Each long side of a small servo carries a printed marking, which also shows whether the bottom cover has been taken off.

- Side face: 22.7 mm long and 16 mm high from the base to the mounting tabs.
- A joint between two case parts crosses the face 5 mm above the base. The surfaces lean back by 0.5° above and below it.
- The marking must hold on both case parts.
- The servo is 12.2 mm wide and has to pass a 13 mm opening with both markings on.
- It is handled often, so corners must not catch.
- Two per servo, 2,000,000 a year.

The marking has to cross a shallow 1° ridge and add almost no width. Self-adhesive polyester film does both. At 0.1 mm thick it bends over the joint, and two of them bring the servo to about 12.4 mm, inside the 13 mm opening.

I cut it 17.2 × 12.9 mm. Placed just below the tabs, that height reaches about 2 mm past the joint onto the bottom cover, so the cover cannot come off without lifting or cutting the film. Plain polyester would lift whole and could be pressed back unseen, so the film has to be the tamper-evident (void) kind, with a pattern fine enough to show on that 2 mm strip once it has been lifted. The length stays nearly 3 mm short of each end of the face.

Corners are rounded to 0.5 mm, because a sharp film corner is the first to peel. A plain outline suits a steel-rule die at two million a year.

CAD program (CadQuery, mm):

```python
"""Label, lying flat with its adhesive side down. Origin: the middle of that side, which sits 9.4 mm above the servo's base."""

import cadquery as cq

LABEL_L = 17.2
LABEL_H = 12.9
LABEL_T = 0.1
LABEL_R = 0.5

label = (
    cq.Workplane("XY")
    .rect(LABEL_L, LABEL_H)
    .extrude(LABEL_T)
    .edges("|Z")
    .fillet(LABEL_R)
)

result = label
```
